We need the side and rear wall of a warehouse robot's body, 600 a year. Datum: the floor, midway between the drive wheels; y to the rear, z up.

- Outside: 500 mm wide, rear face at y = 355, corners of 35 mm radius. It meets the front covers at y = -105.
- Above: the deck's underside is at z = 396, with a seal squeezed to 2 mm between. The frame carries the deck.
- Below: castors swing out past the wall and reach z = 82 there.
- Light bands: 30 mm high, centred at z = 180, from y = -80 round each rear corner to x = ±195.
- Rear face: a service opening of 200 x 180 mm centred at z = 240, its panel held by four M4 screws on 214 x 194 mm. Two M18 sensors sit at x = ±160, z = 235.

It takes knocks from trolleys, and must look clean in white.

The wall carries no payload, only knocks, so 1.2 mm DC01 is enough. One blank runs round three sides: all openings are laser cut flat, then the two corners are rolled to 35 mm. That leaves no seam at the rear corners, where the light bands pass. A moulded wall of this size would need a large tool for 600 a year.

The top edge is at z = 394, which leaves the 2 mm for the seal. The hem is at z = 100, 18 mm above the swinging castors.

The light bands are plain slots. They leave 25 mm of sheet at each front end and, on the rear face, 95 mm on each side of the service opening to hold the strip below.

The service opening has 10 mm corner radii. Round it, four 5.4 mm holes take clinch nuts, since 1.2 mm is too thin to tap for M4. The sensor holes are 18.3 mm. The piece is welded to the front cover and then powder coated.

The part in CadQuery (millimetres):

```python
"""Hood rear. z = 0 is the hem, 100 above the floor; x and y are as in the brief."""

import cadquery as cq

WIDTH, LENGTH, CORNER_R = 500, 710, 35
HEM_Z = 100
DECK_Z = 400
SLOT_END_Y = -105
SKIN = 1.2
LIGHT_Z, LIGHT_H, LIGHT_START_Y = 180, 30, -80
LIGHT_END_X = 195  # where the band ends on the rear wall
DECK_T = 4  # the decks lie over the hood's top edge like a lid, so that spills run off outside
SEAL_GAP = 2
REAR_Y = LENGTH / 2
FRAME_TOP_Z = DECK_Z - DECK_T
HOOD_TOP_Z = FRAME_TOP_Z - SEAL_GAP
PANEL_Z = 240
PANEL_HOLES = (214, 194)
HATCH = (200, 180)
SONAR_D = 18
SONAR_X = 160
SONAR_Z = 235
SENSOR_PLAY = 0.3
CLINCH_HOLE = 5.4
SIDES = (1, -1)

wall = (
    cq.Workplane("XY", origin=(0, (SLOT_END_Y + REAR_Y) / 2, 0))
    .rect(WIDTH, REAR_Y - SLOT_END_Y)
    .extrude(HOOD_TOP_Z - HEM_Z)
    .edges("|Z and >Y")
    .fillet(CORNER_R)
    .faces("<Y or <Z or >Z")
    .shell(-SKIN)
)

# light bands, round the rear corners
lights = (
    cq.Workplane("XY", origin=(0, 0, LIGHT_Z - HEM_Z))
    .pushPoints([(s * (LIGHT_END_X + WIDTH / 2), LIGHT_START_Y + LENGTH / 2) for s in SIDES])
    .rect(WIDTH, LENGTH)
    .extrude(LIGHT_H / 2, both=True)
)

# service hatch
panel = cq.Workplane("XZ", origin=(0, 0, PANEL_Z - HEM_Z))
hatch = panel.rect(*HATCH).extrude(-LENGTH).edges("|Y").fillet(10)
clinch_holes = panel.rarray(*PANEL_HOLES, 2, 2).circle(CLINCH_HOLE / 2).extrude(-LENGTH)

sonars = (
    cq.Workplane("XZ")
    .pushPoints([(s * SONAR_X, SONAR_Z - HEM_Z) for s in SIDES])
    .circle((SONAR_D + SENSOR_PLAY) / 2)
    .extrude(-LENGTH)
)

result = wall.cut(lights).cut(hatch).cut(clinch_holes).cut(sonars)
```
